When a pressure gauge is at rest, its pointer must lie against something fixed beside the zero mark. Please design that small stop.

It stands on the dial, a painted aluminium disc 0.8 mm thick, in a 1.65 mm hole 31 mm from the centre. The space behind the dial is free for 5 mm. The pointer is 0.5 mm thick and passes from 3.3 to 3.8 mm above the dial's face. It is pressed onto a 1:20 taper, so 0.01 mm of error in diameter shifts it by 0.2 mm in height. The window is 9.3 mm above the dial.

The hairspring and the pressure tube hold the pointer against the stop; I estimate less than 0.1 N. The stop must not work loose on a vibrating pump, where the pointer taps it, and it may stand in glycerine. Temperatures run from -60 to +60 °C. Quantity: 60,000 a year, one on each dial.

The load hardly matters here. At 0.1 N, about 3 mm above its collar, a 1.5 mm pin bends to 0.1 x 3 / (π x 1.5³/32) = 0.9 MPa. What counts is that it stands upright, stays tight and always catches the pointer.

- **Height:** the pin rises 4.8 mm above the dial, 1 mm past the pointer's top. The pointer therefore still meets it if the taper seats a little high.
- **Collar:** 3 mm across and 0.6 mm thick, it rests on the dial's face and keeps the pin square. It also covers the edge of the 1.65 mm hole.
- **Tail:** it passes through the dial and is riveted behind to 2.3 mm, so that the sheet is gripped between tail and collar and tapping cannot loosen it.
- **Top:** rounded by 0.2 mm.

I choose brass C260 because it can be headed and riveted cold without cracking, and it needs no coating in glycerine. Heading forms the collar from wire with almost no waste.

The model, in build123d:

```python
"""Stop pin."""

from build123d import *

DIAL_T = 0.8
PIN_D = 1.5
PIN_STEPS = [(PIN_D, 0), (2 * PIN_D, 0.6), (PIN_D, 4.8)]


def turned(*points):
    """Revolves (radius, z) points about Z."""
    with BuildPart() as body:
        with BuildSketch(Plane.XZ):
            Polygon(*points, align=None)
        revolve(axis=Axis.Z)
    return body.part


def stepped(start, *steps):
    """A round piece that rises from z = start in steps of (diameter, top)."""
    points = [(0, start)]
    for d, top in steps:
        points += [(d / 2, points[-1][1]), (d / 2, top)]
    return turned(*points, (0, points[-1][1]))


with BuildPart() as pin:
    add(stepped(-DIAL_T - 0.5, (2.3, -DIAL_T), *PIN_STEPS))
    fillet(pin.edges().sort_by(Axis.Z)[-1], 0.2)

result = pin.part
```
